When the carrier turns on the spot, the ground pushes each bogie sideways with 4.3 kN, and the hub on its pivot pin pushes back against one ear of the bogie's cradle. Design the brace that stands across the cradle at its middle. Six a carrier, 240 a year.

All heights are below the pin's axis. The cradle is a U of 10 mm mild steel, 90 mm long in the direction of travel. Its floor's top face is at 118. The ears' inner faces are 65 mm either side of the centre down to 65, and lean in by 20° below that. Its inside bends have a 12 mm radius.

Two 8 mm plates run lengthwise, centred 32 mm either side. They are lowered in after the brace, and have slots 8.3 mm wide from their lower edge up to 78. A ring of 34 mm radius turns about the pin just above. All parts are welded together.

Without a brace the ear would bend from the floor up: 4,300 × 118 / 1,500 = 338 MPa, beyond mild steel's 235. Held up to 38 mm below the pin, it sees 4,300 × 38 / 1,500 = 109 MPa. So the brace should reach as high as the turning ring allows, and 38 mm leaves that ring 4 mm.

It is a flat plate, laser-cut from 8 mm S355 and welded in. The outline follows the inside of the cradle: 130 mm wide at the top, leaning in by 20° to about 92 mm at the floor. The four corners at the bends have a 13 mm radius, so that they clear the cradle's 12 mm bends and the plate seats on the flats.

Two slots, 8.3 mm wide, come down from the top edge to 78 mm. They meet the slots in the lengthwise plates halfway, so the parts lock together and hold their places for welding.

The model, in CadQuery:

```python
"""Bogie web. Stands across the cradle, and braces its ears against the side thrust of skid steering"""

from math import radians, tan
import cadquery as cq

SIDES = (-1, 1)
WELDED_PLAY = 0.3
CRADLE_Y = 75
CRADLE_T = 10
CRADLE_R = 12
CRADLE_KNEE = -67
CRADLE_FLOOR = -128
CRADLE_LEAN = 20
CHEEK_T, CHEEK_Y, CHEEK_NOTCH = 8, 32, 38
HALVING = CHEEK_T + WELDED_PLAY, (CRADLE_FLOOR + CRADLE_T - CHEEK_NOTCH) / 2  # the slots in which web and cheeks cross: width, and where they meet


def both_ways(*points):
    """The right half of an outline, with its mirror image."""
    return [*points, *((-x, y) for x, y in reversed(points))]


floor, ear, knee = CRADLE_FLOOR + CRADLE_T, CRADLE_Y - CRADLE_T, CRADLE_KNEE + CRADLE_T * tan(radians(CRADLE_LEAN / 2))

slots = (
    cq.Workplane("XY")
    .pushPoints([(way * CHEEK_Y, (HALVING[1] - CHEEK_NOTCH) / 2) for way in SIDES])
    .rect(HALVING[0], -CHEEK_NOTCH - HALVING[1])
    .extrude(CHEEK_T)
)
web = (
    cq.Workplane("XY")
    .polyline(both_ways((ear - (knee - floor) * tan(radians(CRADLE_LEAN)), floor), (ear, knee), (ear, -CHEEK_NOTCH)))
    .close()
    .extrude(CHEEK_T)
    .edges("|Z and (not >Y)")
    .fillet(CRADLE_R + 1)
    .cut(slots)
)

result = web
```
